This clear cover slides forward out of an acrylic reptile box. Side walls are 392 mm apart; the channel is 4.7 mm high, within 0.1 mm, over runners 13 mm wide. Shut, the cover reaches from the rear wall to the front wall's outer face, 316 mm. Four discs in the box, 5 by 3 mm, sit 57 and 171 mm either side of the middle, 6.5 mm from the rear wall, above the cover; it carries matching discs that must keep drawing it shut. Its rear edge may sag 3.7 mm before a ledge with a 3 mm, 30° ramp, or bow up 2 mm before blocks 0.7 mm above it with 1 mm chamfers. It takes a 100 N hand when shut, may run 30 °C warmer than the box, and weighs at most 650 g. Air holes total 2,400 mm², each up to 4.5 mm, with half the area unbroken. Yearly: 2,000.

Extruded acrylic, 4 mm thick, varies only from 3.8 to 4.2 mm, so it always runs in the channel. The lid weighs 573 g. At 391 mm wide it has 1 mm of side play, and 30 °C of extra warmth uses 0.8 mm of it.

The rear edge has a 30° ramp below, 1.5 mm high, which with the ledge's takes 4.5 mm of sag. A 1 mm chamfer above lets in 2.7 mm of upward bow.

The disc seats open downward and leave a 0.6 mm floor at the top, toward the other magnets. Their centres are 6.8 mm from the rear edge, 0.3 mm short of lining up, so the pull continues at the stop.

A double border of 224 holes, 4 mm across, gives 2,815 mm² and leaves 65% solid. The hand's load causes about 11 MPa, or 34 MPa at a hole's edge, against 72 MPa.

A laser cuts holes and outline; a router cuts the rest.

CAD program (CadQuery, mm):

```python
"""Lid."""

import math

import cadquery as cq

WIDTH = 400
DEPTH = 320
SHEET = 4  # every made piece is cut from this extruded acrylic sheet, 3.8 to 4.2 thick (ISO 7823-2)
INNER_WIDTH, INNER_DEPTH = WIDTH - 2 * SHEET, DEPTH - 2 * SHEET
HOUSING_DEPTH = 1
SIDE_PLAY = 1  # in all
HOUSED_Y = INNER_DEPTH / 2 + HOUSING_DEPTH
LID_RAMP = 1.5
RAMP_ANGLE = 30
CHAMFER = 1  # on top of the rear edge and under the blocks, leads it under rails and blocks
LID_WIDTH, LID_DEPTH = INNER_WIDTH - SIDE_PLAY, DEPTH - SHEET
LID_CORNER = 1  # leads the lid into its channel
VENT, VENT_ROWS = 4, 2
LID_COLUMNS, LID_ROWS = 35, 25
LID_PITCH_X, LID_PITCH_Y = 10.65, 11
MAGNETS, MAGNET_PITCH = 4, 114
MAGNET_SEAT = 5.2  # takes a standard 5 x 3 disc with a glue gap
SEAT_FLOOR = 0.6  # the seats are blind at the rubbing faces: each disc is pulled onto its seat's floor
MAGNET_LEAD = 0.3  # short of lining up, so that they still pull toward the stop
BLOCK_WIDTH = 15
BLOCK_Y = HOUSED_Y - BLOCK_WIDTH / 2
LID_MAGNET_Y = BLOCK_Y + SHEET / 2 - MAGNET_LEAD


def lid_vents():
    """Vent centres in the lid, from its middle."""
    return [
        ((i - (LID_COLUMNS - 1) / 2) * LID_PITCH_X, (j - (LID_ROWS - 1) / 2) * LID_PITCH_Y)
        for j in range(LID_ROWS)
        for i in range(LID_COLUMNS)
        if min(i, j, LID_COLUMNS - 1 - i, LID_ROWS - 1 - j) < VENT_ROWS
    ]


MAGNET_XS = [(i - (MAGNETS - 1) / 2) * MAGNET_PITCH for i in range(MAGNETS)]
LID_SEATS = [(x, LID_MAGNET_Y) for x in MAGNET_XS]

rear = LID_DEPTH / 2
ramp_run = LID_RAMP / math.tan(math.radians(RAMP_ANGLE))

outline = (
    cq.Workplane("XY")
    .box(LID_WIDTH, LID_DEPTH, SHEET, centered=(True, True, False))
    .edges("|Z")
    .fillet(LID_CORNER)
)
vents = cq.Workplane("XY").pushPoints(lid_vents()).circle(VENT / 2).extrude(SHEET)
seats = cq.Workplane("XY").pushPoints(LID_SEATS).circle(MAGNET_SEAT / 2).extrude(SHEET - SEAT_FLOOR)

# side profile, with the ramp and the chamfer on the rear edge
lid = (
    cq.Workplane("YZ")
    .polyline(
        [
            (-rear, 0),
            (rear - ramp_run, 0),
            (rear, LID_RAMP),
            (rear, SHEET - CHAMFER),
            (rear - CHAMFER, SHEET),
            (-rear, SHEET),
        ]
    )
    .close()
    .extrude(LID_WIDTH / 2, both=True)
    .intersect(outline)
    .cut(vents)
    .cut(seats)
)

result = lid
```
